Side rail of a mobile robot's welded steel frame. It holds the outer end of a suspension pivot. Datum: the floor under the drive axle.

- Bulkheads, 3 mm thick: inner faces 177 mm ahead and behind, each with a slot 24.4 high × 4.4 wide, centred 150 up. Their lower edges are 42 up. Their flanges close the top at 197, with 6 mm inside bends.
- Pivot collar, 19.96 mm: 110 ahead, 120 up; 900 N upward, 340 N lengthwise.
- Wheel, axle 75 up: its 130 mm rim turns in the rail's plane, and can rise 18 and move 6 back. The 150 mm tyre must come off sideways at rest.
- Two cross-pieces with tabs 16 × 8: 0 and 160 ahead, undersides 170.8 and 154.5 up.
- Stop button (right side only): 22.3 mm hole 65 ahead, 165 up; M4 screws 28 either side.
- Hands reach its edges; it is too long for the tumbler.
- 200 a year.

Everything the rail meets lies in one plane, so it is a flat plate, laser cut from 4 mm S235, which welds readily to the frame. With all 900 N on the pivot's 20 mm hole, the bearing stress is 900 / (20 × 4) = 11 MPa. The collar has only 0.04 mm of play in this hole, which is closer than a laser cuts or welding leaves it. The hole is drawn finished: cut it at 18 mm, drill and ream it to 20 H8 after the last weld, and keep paint out of it.

A tab at each end enters the bulkhead's slot and sets the height. The top corners are cut off by 7 mm to clear the 6 mm bends.

The wheel decides the arch. It is 156 mm wide, so the tyre passes with 3 mm each side, and its top is at 162 mm, so the raised rim keeps about 2 mm. That leaves 8.6 mm of steel under the upper cross-piece's slot, which the welded tab closes again.

The stop button's holes are in every rail, so that one part serves both sides. Two 5.5 mm holes hold the plate down while its edges are broken on the mill. Three 44 mm holes let fingers through.

The part in CadQuery (millimetres):

```python
"""Pivot lug. A side rail from bulkhead to bulkhead, which holds the pivot's outer end; the tyre comes off through its arch."""

from math import cos, radians, tan
import cadquery as cq

SIDES = (1, -1)
CLEAR = {3: 3.4, 4: 4.5, 5: 5.5, 6: 6.6, 8: 9}  # clearance holes by screw size
PANEL_HOLE = 22.3
PLAY = 0.2
HEM_Z = 42
RIM_Z = 204
FLOOR_T = 4
FLOOR_Z = RIM_Z - FLOOR_T
TYRE_D = 150
AXLE_Z = TYRE_D / 2
THIN, THICK = 3, 4
THIN_BEND = 2 * THIN
BULKHEAD_Y = 177
BAY_Y = BULKHEAD_Y + THIN
TAB_L = 24
LUG_TAB_Z = 150
LUG_HOLES = [(i * 160, 115) for i in SIDES]
PIVOT_Y = -110
PIVOT_Z = 120
SWING = 5  # degrees each way: the drive wheel follows a hollow or a hump of 16 mm between the castors
LUG_HOLE = 20
ARCH_R = TYRE_D / 2 + 3
ARCH_RISE = 9
BUFFER_D = 25
BUFFER_H = 15
BRIDGE_T = 8
BRIDGE_TAB = 16
LANDS = [(0, 145), (-160, 134)]  # (y, z) of the suspension arm's flats, which meet rubber buffers under the cross-pieces: over the wheel, and toward the castor
BRIDGES = [(y, PIVOT_Z + (z - PIVOT_Z) / cos(radians(SWING)) + (abs(y - PIVOT_Y) + BUFFER_D / 2) * tan(radians(SWING)) + BUFFER_H) for y, z in LANDS]
SIDE_STOP_Y, SIDE_STOP_Z = -65, 165  # the second stop, on the right side
PLINTH_SCREW = 28
SIDE_STOP_SCREWS = [(SIDE_STOP_Y + i * PLINTH_SCREW, SIDE_STOP_Z) for i in SIDES]


def bridge_slots(rail):
    """In a side view: where the cross-pieces' tabs pass the rail."""
    return (
        rail.pushPoints([(y, z + BRIDGE_T / 2) for y, z in BRIDGES])
        .rect(BRIDGE_TAB + 2 * PLAY, BRIDGE_T + 2 * PLAY)
        .cutThruAll()
    )


lug = (
    cq.Workplane("YZ")
    .moveTo(0, (HEM_Z + FLOOR_Z - THIN) / 2)
    .rect(2 * BULKHEAD_Y, FLOOR_Z - THIN - HEM_Z)
    .extrude(THICK / 2, both=True)
    .edges("|X and >Z")
    .chamfer(THIN_BEND + 1)
)
tabs = (
    cq.Workplane("YZ")
    .moveTo(0, LUG_TAB_Z)
    .rect(2 * BAY_Y, TAB_L)
    .extrude(THICK / 2, both=True)
)
lug = (
    cq.Workplane("YZ")
    .newObject([lug.union(tabs).val()])
    .pushPoints([(PIVOT_Y, PIVOT_Z)])
    .circle(LUG_HOLE / 2)
    .cutThruAll()
    .pushPoints([(0, AXLE_Z + ARCH_RISE / 2)])
    .slot2D(ARCH_RISE + 2 * ARCH_R, 2 * ARCH_R, 90)
    .cutThruAll()
    .pushPoints([(0, AXLE_Z / 2)])
    .rect(2 * ARCH_R - 8, AXLE_Z)
    .cutThruAll()
    .pushPoints([(SIDE_STOP_Y, SIDE_STOP_Z)])
    .circle(PANEL_HOLE / 2)
    .cutThruAll()
    .pushPoints(SIDE_STOP_SCREWS)
    .circle(2)  # M4
    .cutThruAll()
    .pushPoints(LUG_HOLES)
    .circle(CLEAR[5] / 2)
    .cutThruAll()
    .pushPoints([(-125, 74), (128, 86), (120, 150)])
    .circle(22)  # hand holes
    .cutThruAll()
)

result = bridge_slots(lug)
```
